Each wheel of a small robot turns round a fixed shaft that also carries its motor's stator and leads out the wires. Distances run outward from the robot's middle plane. A 12 mm bore holds the shaft from 25.5 to 45.5, where a clamp block, 16 mm long and centred at 35.5, must stop it turning and sliding. Rings of 12.1 mm bore bear on the robot's wall and fill 50 to 57.5, and a 1 mm circlip follows. Bearings, 12 mm bore and 8 mm wide, start at 58.5 and 99; their inner rings slide on. A 1.2 mm spring washer sits before the outer one. The stator, 15 mm bore and 20 mm long, starts at 75.5 and is pressed on. Leads of 2.6 and 2.0 mm come in between inner bearing and stator, one of 1.8 mm from the outer end; all leave at the inner end. Rubber bushes line their ways, one for a 7 mm hole at the inner end and two for 6.5 mm holes between bearing and stator, and a 6.8 mm spigot sits in the outer end. The wheel pushes up with 90 N at 86, scrubs sideways with as much at its tread, 40 mm below the axis, and the motor reacts with 1 N m. 600 a year.

C45 is turned from bar, from 24 to 107 mm, with a 7 mm bore drilled from both ends for the three leads. A 17 mm collar between inner bearing and stator gives both a shoulder. A 6.5 mm cross hole through it lets two leads in, one from above and one from below, where the steel is thickest. Both leads turn over the edge where it meets the bore, and a sharp one could cut them, so that edge is rounded to 0.3 mm above and below.

The stator's seat is 15.03 mm, a press fit. The bearing journals are 11.99 mm, so their rings slide on. These three seats are ground between centres. The stub is 11.96 mm and slips into its bore.

A notch, 16.6 mm long with its flat 5 mm above the axis, takes the clamp block: the flat stops turning and the notch's inner end stops the shaft from sliding out by more than 0.3 mm. Inward, circlip and rings stop it against the wall. At 1 N m the flat's edge sees about 17 MPa. The notch's outer end is also the weakest place in bending: 90 × (42 + 40) = 7,400 N mm on 133 mm³ is 56 MPa, which C45 takes easily.

CAD program (CadQuery, mm):

```python
"""Shaft. z runs outward from the robot's middle plane, and x is up."""

import cadquery as cq

LEAD_IN = 0.3
SEAT_LEAD_IN = 0.5
BEARING_ID = 12
BEARING_W = 8
JOURNAL_D = BEARING_ID - 0.01
INNER_BEARING_S, OUTER_BEARING_S = 58.5, 99
WAVE_WASHER = (12.3, 15.6, 1.2)
WAVE_S = OUTER_BEARING_S - WAVE_WASHER[2]
STATOR_BORE = 15
STACK_S = 75.5
SHAFT_IN, SHAFT_OUT, SHAFT_BORE = 24, OUTER_BEARING_S + BEARING_W, 7
STUB_D, SHAFT_COLLAR_D, STATOR_SEAT_D = 11.96, 17, STATOR_BORE + 0.03
CLIP_GROOVE_D = 11.5
CLIP_GROOVE_W = 1.1
CROSS_HOLE_D, CROSS_HOLE_S = 6.5, 71.5
CROSS_EDGE_R = 0.3  # spares the leads where they turn into the bore
FLAT_H, NOTCH_W = 5, 16.6  # the notch is 0.6 longer than the clamp block, so that the shaft goes home until circlip and rings bear on the wall
BLOCK_X = 35.5


def shaft_outline():
    """Radius and station of the shaft's outside, from the inner end."""
    stub, journal, collar, seat, groove, c = STUB_D / 2, JOURNAL_D / 2, SHAFT_COLLAR_D / 2, STATOR_SEAT_D / 2, CLIP_GROOVE_D / 2, SEAT_LEAD_IN
    shoulder, clip = INNER_BEARING_S + BEARING_W, INNER_BEARING_S - CLIP_GROOVE_W
    return [(stub - c, SHAFT_IN), (stub, SHAFT_IN + c), (stub, clip), (groove, clip), (groove, INNER_BEARING_S), (journal, INNER_BEARING_S),
            (journal, shoulder), (collar, shoulder), (collar, STACK_S), (seat, STACK_S), (seat, WAVE_S - LEAD_IN), (seat - LEAD_IN, WAVE_S),
            (journal, WAVE_S), (journal, SHAFT_OUT - c), (journal - c, SHAFT_OUT)]


bore = SHAFT_BORE / 2
# Drawn in the YZ plane, so that the bore's seam stays clear of the cross hole's rounded edges
shaft = (
    cq.Workplane("YZ")
    .polyline([*shaft_outline(), (bore + LEAD_IN, SHAFT_OUT), (bore, SHAFT_OUT - LEAD_IN), (bore, SHAFT_IN + LEAD_IN), (bore + LEAD_IN, SHAFT_IN)])
    .close()
    .revolve(360, (0, 0, 0), (0, 1, 0))
)

# the flat that takes the motor's torque
flat = (
    cq.Workplane("XY")
    .box(STUB_D - FLAT_H, 2 * STUB_D, NOTCH_W, centered=(False, True, True))
    .translate((FLAT_H, 0, BLOCK_X))
)

# Hall lead upward, phase lead downward
cross_hole = (
    cq.Workplane(cq.Plane(origin=(-SHAFT_COLLAR_D, 0, CROSS_HOLE_S), xDir=(0, 0, -1), normal=(1, 0, 0)))
    .circle(CROSS_HOLE_D / 2)
    .extrude(2 * SHAFT_COLLAR_D)
)

result = (
    shaft.cut(flat)
    .cut(cross_hole)
    .edges(cq.selectors.BoxSelector((-bore, -bore, CROSS_HOLE_S - bore), (bore, bore, CROSS_HOLE_S + bore)))  # only the edges between cross hole and bore
    .fillet(CROSS_EDGE_R)
)
```
